An earthed household coupling must touch the plug's two side earth strips, 32 mm apart, before the live pins connect, and join both to one 2.5 mm² core. Taking the back of the socket's floor as zero, the part passes through slots at least 4 mm wide in the 2 mm floor, on opposite sides of a 39 mm recess, and may run up grooves in the recess wall that reach 22.2 mm from the axis and end under a lip 18.3 mm forwards. Behind the floor a cover holds its middle 6.8 mm, leaves the rest a groove 4 mm wide and 2.1 mm deep that ends 20.2 mm from the axis, and lets out a blade 4 mm wide, set 3.1 mm off centre; the cover ends 26.35 mm back, and the core's weld needs 3 mm clear and 4.5 mm of length beyond that. Plugs may arrive 2.5 mm off centre.

One strip of brass, 0.8 mm thick and 3.6 wide, or 4 at the blade, forms both clips, the link and the weld blade, so the earth path has no joint of its own. It is stamped and bent in a progressive die and nickel plated afterwards, which covers the cut edges too.

The clips stand 29 mm apart at rest, and a plug spreads each by 1.5 mm with an estimated 7 N, as the link bends too and its ends lift into the cover's groove. At the root that gives 6 × 7 × 12.7 / (3.6 × 0.8²) = 232 MPa. The strip must be half-hard C260, which yields near 360 MPa; soft brass would stay bent and lose its grip on the plug. Their throats lie 12.3 mm forward of the floor's back, and the lead-ins flare from there almost to the recess wall. So they touch the plug early, and catch one that is 2.5 mm off centre.

The link lies flat on the floor. Its section is 2.9 mm² and the blade's 3.2, both above the core's 2.5. Brass conducts only about 28% as well as copper, but the way from a clip to the weld is short: some 1.4 mΩ, as much as 0.2 m of the core. Bends have an inner radius of one thickness, which brass bears.

CAD program (OpenSCAD, mm):

```openscad
// Earth bridge.

$fn = 96;

PLAY = 0.1;
CLIP_GAP = 29;
CONTACT_T = 0.7;
LEAF = [[3.85, 22.5], [3.85, 19], [1.62, 9], [2.7, 7]];
BRIDGE_T = 0.8;
BRIDGE_R = 0.8;
BRIDGE_W = 3.6;
CLIP = [[19.2, BRIDGE_T / 2], [19.2, -6], [CLIP_GAP / 2 + 0.05, -12.4], [19.1, -17.6]];
POCKET_DEPTH = LEAF[0][1] + CONTACT_T / 2;
FUNNEL = 1.5;
LAND = 2;
COVER_END = POCKET_DEPTH + FUNNEL + LAND;
BLADE_W = 4;
BLADE_TIP = 0.6;
WELD_CLEAR = 3;
WELD_L = 4.5;
BLADE_END = COVER_END + WELD_CLEAR + WELD_L;
BRIDGE_BLADE = BRIDGE_W / 2 + PLAY + BRIDGE_R + BRIDGE_T / 2;

back = CLIP[0][1];
eps = 0.01;

function unit(v) = v / norm(v);
function left(v) = [-v[1], v[0]];

// The arc round corner b, on the way from a to c, at a distance to the left of the middle line.
function bend(a, b, c, radius, distance) =
    let (
        d1 = unit(b - a),
        d2 = unit(c - b),
        turn = atan2(cross(d1, d2), d1 * d2),
        centre = b + unit(d2 - d1) * radius / cos(turn / 2),
        start = atan2(d1[1], d1[0]) + 90,
        steps = ceil($fn * abs(turn) / 360)
    )
    [for (i = [0 : steps])
        let (angle = start + turn * i / steps)
        centre + (distance - sign(turn) * radius) * [cos(angle), sin(angle)]];

// One side of a strip, at a distance to the left of its middle line.
function side(points, radius, distance) =
    let (n = len(points))
    [
        points[0] + distance * left(unit(points[1] - points[0])),
        for (i = [1 : n - 2])
            each bend(points[i - 1], points[i], points[i + 1], radius, distance),
        points[n - 1] + distance * left(unit(points[n - 1] - points[n - 2]))
    ];

// The section of a strip that is bent along a middle line.
module strip(points, thickness, radius) {
    middle = radius + thickness / 2;
    right_side = side(points, middle, -thickness / 2);
    polygon(concat(
        side(points, middle, thickness / 2),
        [for (i = [len(right_side) - 1 : -1 : 0]) right_side[i]]
    ));
}

module clips() {
    rotate([90, 0, 0])
        linear_extrude(BRIDGE_W, center = true)
            strip(
                concat([for (i = [len(CLIP) - 1 : -1 : 0]) [-CLIP[i][0], CLIP[i][1]]], CLIP),
                BRIDGE_T, BRIDGE_R
            );
}

module blade() {
    difference() {
        rotate([90, 0, 90])
            linear_extrude(BLADE_W, center = true)
                strip(
                    [[0, back], [-BRIDGE_BLADE, back], [-BRIDGE_BLADE, BLADE_END]],
                    BRIDGE_T, BRIDGE_R
                );
        // chamfers at the tip
        for (m = [0, 1])
            mirror([m, 0, 0])
                translate([BLADE_W / 2, -BRIDGE_BLADE, BLADE_END])
                    rotate([0, 45, 0])
                        cube([2 * BLADE_TIP, BRIDGE_T + 2 * eps, sqrt(2) * BLADE_TIP], center = true);
    }
}

union() {
    clips();
    blade();
}
```
